We need the flange that mounts a servo motor and carries its front bearing. Datum: mounting face, z = 0, forward positive.

- Machine: 80 mm square, four 7 mm holes on a 90 mm circle on the diagonals, pilot 70 h7, 3 high.
- Bearing: 40 mm outside, z = 0 to -12, loaded with 433 N radially and up to 28 N rearward.
- Clamp plate: 58 mm across, underside at z = -1.5, recessed 1.5 mm over the bearing to press on its outer ring at z = 0, three M2.5 screws on a 51 mm circle at 30°, 150° and 270°, reaching z = -4.9.
- Frame: joint face at z = -8, bore 72 mm. Round the bore's mouth a groove 75 mm across and 0.8 mm deep holds a 1 mm O-ring, which seals on the flange. Four M4 x 10 screws at radius 41, at 59° and every 90°, must enter it by 6.5 mm; heads 7 across, 4 high, below the mounting face.
- Coil heads: between radius 22.8 and 33.3, up to z = -9.4. Rotor: 32 mm across from z = -13, 42 mm from z = -14.5.

The flange also carries heat to the machine. 20,000 a year.

Pilot, bearing seat and frame spigot must share one axis, so this is an A380 die casting turned on both sides, with the bearing seat held to 0.02 mm of the pilot.

The bearing hub has to fit inside the coil heads. Its outside radius is 22.2 mm, and it ends at z = -13.3 in a 1.3 mm lip that stops the outer ring. The lip's 34 mm bore clears the 32 mm end of the rotor.

In front, a 58.4 mm recess goes down to z = -1.75. That leaves 0.25 mm under the clamp plate, so the plate bears on the bearing and not on the flange. Behind it the casting is cored to a 3 mm web with six 2 mm ribs and three screw bosses.

The M4 heads sit in pockets 4.5 mm deep, open to the edge, which leaves 3.5 mm under each head and 0.5 mm above it. The spigot is 71.99 mm across and 4.5 mm long.

The part in CadQuery (millimetres):

```python
"""Front flange."""

import math
import cadquery as cq

FLANGE, FLANGE_T, FLANGE_CORNER = 80, 8, 8
BOLT_CIRCLE, BOLT_HOLE = 90, 7
PILOT_D, PILOT_H, PILOT_LAND_D, PILOT_STEP = 70, 3, 64, 0.4
STOCK = 0.5  # on cast faces that are machined
DRAFT = 1.5
CORE_DRAFT = 3
BLEND = 0.8  # inside corners of castings
LEAD = 0.3  # lead-in chamfers
REGISTER_PLAY = 0.01
PITCH = {2.5: 0.45, 3: 0.5, 4: 0.7, 5: 0.8}  # metric coarse
TAP_DRILL = {2.5: 2.05, 3: 2.5, 4: 3.3, 5: 4.2}
DRILL_POINT = 140  # degrees
SMALL = 2.5
SHORT_L = 5
TIE_CLEAR = 4.5
TIE_R, TIE_OFFSET = 41, 14  # each lies this angle anticlockwise of a bolt hole
POCKET_R, POCKET_DEPTH, POCKET_MOUTH = 4.2, 4.5, 1.2
PLATE_D = 58
PLATE_GAP = 0.2
PLATE_SUNK, PLATE_DRAW = 1.5, 0.25  # under the mounting face; the gap that lets it clamp the bearing
PLATE_CIRCLE = 51
PLATE_SEAT = 1.6
LIP_D, LIP_T, HUB_WALL, FLANGE_WEB = 34, 1.3, 2.2, 3
SPIGOT_L, RIBS, RIB_T, PLATE_BOSS = 4.5, 6, 2, 6.5
LOBE_HOLE = 4.5
FRONT_OD = 40
FRONT_W = 12
STATOR_D = 72


def polar(radius, angle):
    return radius * math.cos(math.radians(angle)), radius * math.sin(math.radians(angle))


def lean(height, angle):
    return height * math.tan(math.radians(angle))


QUARTERS = (0, 90, 180, 270)
BOLTS = [polar(BOLT_CIRCLE / 2, 45 + a) for a in QUARTERS]
TIES = [polar(TIE_R, 45 + TIE_OFFSET + a) for a in QUARTERS]
LOBES = [polar(TIE_R, 45 - TIE_OFFSET + a) for a in QUARTERS]
PLATE_SCREWS = [polar(PLATE_CIRCLE / 2, a) for a in (30, 150, 270)]


def turned(points):
    """A closed (radius, z) outline, revolved."""
    return cq.Workplane("XZ").polyline(points).close().revolve(360, (0, 0, 0), (0, 1, 0))


def drafted(base, tip, z0, z1):
    """A core with straight sides from the base outline at z0 to the tip outline at z1."""
    wires = [base.moved(cq.Location((0, 0, z0))), tip.moved(cq.Location((0, 0, z1)))]
    return cq.Workplane(obj=cq.Solid.makeLoft(wires, True))


def blind_depths(d, engaged):
    """How deep tap and drill go for a screw that enters so far."""
    tap = math.ceil(10 * (engaged + 1.5 * PITCH[d])) / 10
    return tap, tap + round(1.5 * PITCH[d] + 0.05, 1)


def blind_thread(d, engaged, point=DRILL_POINT):
    """A tapped hole down from the origin. It ends in metal, so that it passes no seal."""
    tap, drill = blind_depths(d, engaged)
    core = TAP_DRILL[d] / 2
    return turned([(0, 0), (d / 2, 0), (d / 2, -tap), (core, -tap), (core, -drill), (0, -drill - lean(core, 90 - point / 2))])


HUB_END = -FRONT_W - LIP_T
SPIGOT_END = -FLANGE_T - SPIGOT_L
RECESS_R, RECESS_Z = PLATE_D / 2 + PLATE_GAP, -PLATE_SUNK - PLATE_DRAW
PLATE_GRIP = SHORT_L - PLATE_SEAT - PLATE_DRAW
FLANGE_FACE = [(PILOT_D / 2, 0), (PILOT_D / 2, PILOT_H - PILOT_STEP - LEAD), (PILOT_D / 2 - LEAD, PILOT_H - PILOT_STEP),
               (PILOT_LAND_D / 2 + PILOT_STEP, PILOT_H - PILOT_STEP), (PILOT_LAND_D / 2, PILOT_H)]
FLANGE_BORE = [(RECESS_R + LEAD, PILOT_H), (RECESS_R, PILOT_H - LEAD), (RECESS_R, RECESS_Z), (FRONT_OD / 2 + LEAD, RECESS_Z),
               (FRONT_OD / 2, RECESS_Z - LEAD), (FRONT_OD / 2, -FRONT_W), (LIP_D / 2, -FRONT_W), (LIP_D / 2, HUB_END)]
FLANGE_SPIGOT_R = (STATOR_D - REGISTER_PLAY) / 2
FLANGE_BACK = [(FLANGE_SPIGOT_R - LEAD, SPIGOT_END), (FLANGE_SPIGOT_R, SPIGOT_END + LEAD), (FLANGE_SPIGOT_R, -FLANGE_T)]


def screw_pocket(inset=0):
    """Open to the flange's edge, with a rounded mouth."""
    edge = FLANGE / 2 - TIES[0][1]
    r, bend, top = POCKET_R - inset, 2 * POCKET_MOUTH, edge + POCKET_MOUTH
    cx, cy = POCKET_R + bend, edge - POCKET_MOUTH - lean(bend, 22.5)
    (mx, my), (ex, ey) = [(cx + x, cy + y) for x, y in (polar(bend + inset, 157.5), polar(bend + inset, 135))]
    out = ex + top - ey
    return (
        cq.Workplane("XY", origin=(*TIES[0], 0))
        .moveTo(-r, 0)
        .threePointArc((0, -r), (r, 0))
        .lineTo(r, cy)
        .threePointArc((mx, my), (ex, ey))
        .lineTo(out, top)
        .lineTo(-out, top)
        .lineTo(-ex, ey)
        .threePointArc((-mx, my), (-r, cy))
        .close()
        .val()
    )


HUB_R, RIB_END, WEB_Z = FRONT_OD / 2 + HUB_WALL, 0.5 - FLANGE_T, RECESS_Z - FLANGE_WEB


def flange_pockets(inset=0):
    """Cored out behind the web, between the ribs and the bosses of the plate's screws."""
    plan = cq.Sketch().circle(STATOR_D / 2 - 2.25 - inset).circle(HUB_R + 0.3 + inset, mode="s")
    for i in range(RIBS // 2):
        plan = plan.rect(STATOR_D, RIB_T + 2 * inset, angle=30 + i * 360 / RIBS, mode="s")
    plan = plan.push(PLATE_SCREWS).circle(PLATE_BOSS / 2 + inset, mode="s").reset().clean()
    faces = sorted(plan.faces().vals(), key=lambda f: math.atan2(f.Center().y, f.Center().x))
    return [face.fillet2D(1.5 - inset, face.Vertices()).outerWire() for face in faces]


def flange_casting():
    back, rim = -FLANGE_T - STOCK, STATOR_D / 2
    casting = (
        cq.Workplane("XY", origin=(0, 0, back))
        .placeSketch(cq.Sketch().rect(FLANGE, FLANGE).vertices().fillet(FLANGE_CORNER))
        .extrude(FLANGE_T + 2 * STOCK, taper=DRAFT)
        .cut(cq.Workplane("XY").circle(PILOT_D / 2).extrude(2 * FLANGE_T, both=True))
        .union(turned([(LIP_D / 2 - 0.6, HUB_END), (HUB_R, HUB_END), (HUB_R + 0.3, RIB_END), (rim - 2.25, RIB_END), (rim - 1.9, SPIGOT_END - STOCK),
                       (rim + 0.35, SPIGOT_END - STOCK), (rim + 0.55, back), (rim + 0.55, STOCK), (PILOT_D / 2 + 0.55, STOCK), (PILOT_D / 2 + 0.4, PILOT_H + STOCK),
                       (RECESS_R - 0.4, PILOT_H + STOCK), (RECESS_R - 0.7, RECESS_Z + STOCK), (FRONT_OD / 2 - 0.3, RECESS_Z + STOCK),
                       (FRONT_OD / 2 - 0.8, -FRONT_W + STOCK), (LIP_D / 2 - 0.45, -FRONT_W + STOCK)]))
    )
    for base, tip in zip(flange_pockets(), flange_pockets(lean(WEB_Z - RIB_END, CORE_DRAFT))):
        casting = casting.cut(drafted(base, tip, RIB_END, WEB_Z).faces(">Z").edges().fillet(BLEND))
    pocket = drafted(screw_pocket(), screw_pocket(lean(1 + POCKET_DEPTH, CORE_DRAFT)), 1, -POCKET_DEPTH)
    for a in QUARTERS:
        casting = casting.cut(pocket.rotate((0, 0, 0), (0, 0, 1), a))
    lobes = cq.Workplane("XY", origin=(0, 0, back)).pushPoints(LOBES).circle(LOBE_HOLE / 2).extrude(-3 - back, taper=CORE_DRAFT)
    return casting.cut(lobes)  # cored out from behind


flange = (
    flange_casting()
    .cut(turned([(FLANGE, 2 * PILOT_H), (FLANGE, 0), *FLANGE_FACE, *FLANGE_BORE, (0, HUB_END), (0, 2 * PILOT_H)]))
    .cut(turned([(PLATE_D / 2, HUB_END), (PLATE_D / 2, SPIGOT_END), *FLANGE_BACK, (FLANGE, -FLANGE_T), (FLANGE, HUB_END)]))
)
for places, d in ((BOLTS, BOLT_HOLE), (TIES, TIE_CLEAR)):
    flange = flange.cut(cq.Workplane("XY").pushPoints(places).circle(d / 2).extrude(2 * FLANGE_T, both=True))
for x, y in PLATE_SCREWS:
    flange = flange.cut(blind_thread(SMALL, PLATE_GRIP).translate((x, y, RECESS_Z)))

result = flange
```
